At the front of a floor sweeper's roller chamber a swinging flap closes the middle. The two corners beside it need a fixed closure that lets no litter escape.

Sizes are in mm, from the machine's centre line and the floor:
- The chamber's front wall ends 21 above the floor. Its central opening reaches out to 140, and the side wall stands at 234.
- The side wall ends 20 above the floor. Outside it hangs a rubber side seal, which runs forward past the front wall and ends 3 above the floor. Its inner face lies at 242 on the left and at 238 on the right.
- On the wall's rear face are M4 studs at 160 and 213, 28 up. Each has a foot 5.5 across and 1 high. A 14 high steel strip and nuts go on top.
- Roller bristles turn behind the wall: radius 52, axis 59.5 behind its face and 52 up.
- The wall comes down by up to 10 as the roller wears.

Make 800 a year, a left and a right for each machine.

A rigid corner plate would strike the floor once the wall has come down 10 mm, so this is a flap of 2 mm rubber, cut by laser. It takes little of the narrow space between wall and bristles.

On the wall it is 93 mm wide, from the opening's edge at 140 to 1 mm short of the side wall. It reaches from the floor to 36 mm above it; if it ended 3 mm up like the side seal, grit under 3 mm would pass beneath. The clamping strip covers it down to 21 mm, which leaves 21 mm free to bend.

The two holes are 6 mm, larger than an M4 thread needs, so that the rubber drops over the studs' 5.5 mm feet and lies flat on the wall. They sit 53 mm apart, like the studs.

Below the side wall a plain rectangle would leave a slot 17 mm high between its edge at 233 and the side seal, 9 mm wide on the left and 5 mm on the right. So a tongue runs on under the side wall and ends at the side seal, at 242 on the left and 238 on the right. Its top lies against the side wall's lower edge, 20 mm up. A chink 1 mm across stays open, where front wall, side wall and flap meet. On the left, grit can also escape over the tongue. There the side seal hangs 4 mm off the side wall, on a cover plate that starts 0.5 mm behind the flap, and the plate's rounded lower corner leaves a hole of 4 by 2.4 mm. That corner must be cut square, which leaves a gap of 0.5 mm.

Left and right differ by 4 mm in their tongues, so 400 of each are cut a year, and the longer one goes on the left. The program draws the left flap; with the right side seal's 238 in place of 242 it draws the right one, which is turned over to fit.

The part in OpenSCAD (millimetres):

```openscad
/* Left corner seal, drawn flat: x runs outward from the machine's centre line, y up from the floor, z through the rubber. */

$fn = 96;
eps = 0.01;

DECK_HALF = 234;
DECK_LOW = 20;                          // lower edge of the side walls
RUBBER = 2;
// from the machine's centre line: the flap's two edges on the wall; its studs, each with its height
CORNER_SEAL = [140, DECK_HALF - 1];
CORNER_STUDS = [for (x = [160, 213]) [x, 28]];
SEAL_LOW = 0;                           // the flaps reach the floor
SIDE_SEALS = [242, 238];                // inner faces of the side seals, left and right

x0 = CORNER_SEAL[0];
x1 = CORNER_SEAL[1];
top = CORNER_STUDS[0][1] + 8;
end = SIDE_SEALS[0];                    // SIDE_SEALS[1] gives the right flap, which is turned over

// Points of a quarter arc about c, from angle a to angle b
function arc(c, r, a, b, n = $fn / 4) =
    [for (i = [0 : n]) c + r * [cos(a + (b - a) * i / n), sin(a + (b - a) * i / n)]];

// Holes down through a plate of thickness t
module holes(points, d, t) {
    for (p = points)
        translate([p[0], p[1], -eps])
            cylinder(d = d, h = t + 2 * eps);
}

// A tongue runs on under the side wall to the side seal; the corners on the floor are square, so that they leave no gap
line = concat(
    [[x0, SEAL_LOW], [end, SEAL_LOW], [end, DECK_LOW]],
    arc([x1 + 1, DECK_LOW + 1], 1, 270, 180),
    arc([x1 - 2, top - 2], 2, 0, 90),
    arc([x0 + 2, top - 2], 2, 90, 180)
);

difference() {
    linear_extrude(RUBBER) polygon(line);
    holes(CORNER_STUDS, 6, RUBBER);
}
```
